The upper shell of a child's twin-stick remote meets the lower one at z = 12.5 mm on an 85 × 63 mm outline with 21 mm corners (origin at its centre, z from the underside). It clamps a board whose top is at z = 16 with 2 mm screws that rise to z = 21.2 at (±35, -2), (0, 24.5) and (12, -24.5), and surrounds two stick domes of radius 11.2, centred on pivots at (±24, 14.8, 20.6), that tilt 25° and must not pull out. Through it pass a 3 mm lamp at (0, 15.4) and keys whose flanges, 0.8 mm wider all round, rest at z = 23.2: 6.2 mm round at (±8.6, 24.7) and four 6.5 mm from (20.3, -12.7); four rounded pentagons, 3.2 mm to their flats, 7.2 mm from (-21.3, -12.3), both groups turned -10°; 8 mm round at (0, -14.4); 18.6 × 8 mm at (0, 3.5). Yearly need: 200,000.

I mould this shell in ABS with a 1.5 mm wall. Its face lies at 25 mm and its ceiling at 23.5 mm, 0.3 mm above the keys' flanges, so the shell never presses a key.

Each key hole is 0.2 mm larger all round than its key. The mould halves shut on each other in the holes, so they need no side cores.

A collar rises 2.6 mm round each stick. Its room narrows upward with the dome to a bore of 19.5 mm. The dome is about 22 mm across at its skirt, so it cannot come out.

Four bosses run from the ceiling down to the board and clamp it when the screws pull. Their 1.6 mm pilots are 6.5 mm deep, and the screws reach 5.2 mm into them. The gate sits at the seam, away from the face.

CAD program (build123d, mm):

```python
"""Remote front."""

from functools import cache
from math import cos, radians, sin
from build123d import *

LED_D = 3
CASE, CASE_R = (85, 63), 21
CASE_WALL = 1.5
SPLIT_Z, FACE_Z = 12.5, 25
CEILING_Z = FACE_Z - CASE_WALL
STICKS = ((-24, 14.8), (24, 14.8))
COLLAR_D, COLLAR_BORE, COLLAR_H = 25, 19.5, 2.6
DOME_R = 11.2
LAMP_AT = (0, 15.4)
CLUSTER_TURN = -10
SHIELD_HUB, SHIELD_ARM = (-21.3, -12.3), 7.2
TRIM_HUB, TRIM_ARM = (20.3, -12.7), 6.5
UPPER_KEY, POWER_KEY, STOP_KEY = (8.6, 24.7), (0, -14.4), (0, 3.5)
ROUND_KEY_D, POWER_KEY_D, STOP_KEY_SIZE = 6.2, 8, (18.6, 8)
SHIELD_KEY_R = 3.2  # to its flats
KEY_PLAY = 0.2
RADIO_T = 1.2
RADIO_Z = 14.8
RADIO_TOP = RADIO_Z + RADIO_T
CASE_SCREWS = ((-35, -2), (35, -2), (0, 24.5), (12, -24.5))
CASE_PILOT_D = 1.6
BASE = (Align.CENTER, Align.CENTER, Align.MIN)


def up(z):
    """A level sketch plane whose extrusions rise."""
    return Plane.XY.offset(z)


def polar(r, angle):
    return r * cos(radians(angle)), r * sin(radians(angle))


def at_height(shape, z):
    """The level edges of a shape at one height."""
    return shape.edges().filter_by(lambda e: all(abs((e @ t).Z - z) < 1e-4 for t in (0, 0.3, 1)))


def cluster(hub, arm):
    """Four keys round a point, each with the way that it faces."""
    return [(Vector(hub) + polar(arm, CLUSTER_TURN + a), CLUSTER_TURN + a) for a in (0, 90, 180, 270)]


KEYS = {
    "Round key": [(Vector(side * UPPER_KEY[0], UPPER_KEY[1]), 0) for side in (-1, 1)] + cluster(TRIM_HUB, TRIM_ARM),
    "Shield key": cluster(SHIELD_HUB, SHIELD_ARM),
    "Power key": [(Vector(POWER_KEY), 0)],
    "Stop key": [(Vector(STOP_KEY), 0)],
}


def key_outline(kind, grow=0):
    with BuildSketch() as plan:
        if kind == "Shield key":
            RegularPolygon(SHIELD_KEY_R + grow, 5, major_radius=False, rotation=180)
            fillet(plan.vertices(), 1.5 + grow)
        elif kind == "Stop key":
            RectangleRounded(STOP_KEY_SIZE[0] + 2 * grow, STOP_KEY_SIZE[1] + 2 * grow, 3.2 + grow)
        else:
            Circle((POWER_KEY_D if kind == "Power key" else ROUND_KEY_D) / 2 + grow)
    return plan.sketch


def case_half(plane, depth, edge, inset=0):
    """One half of the case from the seam, or with an inset the room inside it."""
    with BuildPart() as half:
        with BuildSketch(plane):
            RectangleRounded(CASE[0] - 2 * inset, CASE[1] - 2 * inset, CASE_R - inset)
        extrude(amount=depth - inset, taper=1.5)
        fillet(at_height(half, plane.origin.Z + plane.z_dir.Z * (depth - inset)), edge - inset)
    return half.part


def front_body(inset=0):
    return case_half(up(SPLIT_Z), FACE_Z - SPLIT_Z, 2.5, inset)


def collar_room():
    with BuildPart() as room:
        with Locations([(x, y, CEILING_Z) for x, y in STICKS]):
            Cone(DOME_R + 0.3, COLLAR_BORE / 2, CASE_WALL + COLLAR_H - 0.8, align=BASE)
    return room.part


@cache
def make_remote_front():
    with BuildPart() as front:
        add(front_body())
        with BuildPart() as collars:
            with Locations([(x, y, FACE_Z) for x, y in STICKS]):
                Cone(COLLAR_D / 2, COLLAR_BORE / 2 + 1.2, COLLAR_H, align=BASE)
            fillet(at_height(collars, FACE_Z + COLLAR_H), 0.8)
        add([front_body(CASE_WALL), collar_room()], mode=Mode.SUBTRACT)
        with BuildSketch(up(CEILING_Z)):
            with Locations(STICKS):
                Circle(COLLAR_BORE / 2)
            with Locations(LAMP_AT):
                Circle(LED_D / 2 + 0.1)
            for kind, spots in KEYS.items():
                hole = key_outline(kind, KEY_PLAY)
                with Locations([Location(spot, turn) for spot, turn in spots]):
                    add(hole)
        extrude(amount=6, mode=Mode.SUBTRACT)
        # Bosses that clamp the board
        with Locations([(x, y, RADIO_TOP) for x, y in CASE_SCREWS]):
            Cone(1.9, 2, CEILING_Z - RADIO_TOP, align=BASE)
            Cone(CASE_PILOT_D / 2, CASE_PILOT_D / 2 - 0.06, 6.5, align=BASE, mode=Mode.SUBTRACT)
            Cone(CASE_PILOT_D / 2 + 0.3, CASE_PILOT_D / 2 - 0.01, 0.5, align=BASE, mode=Mode.SUBTRACT)
    return front.part


result = make_remote_front()
```
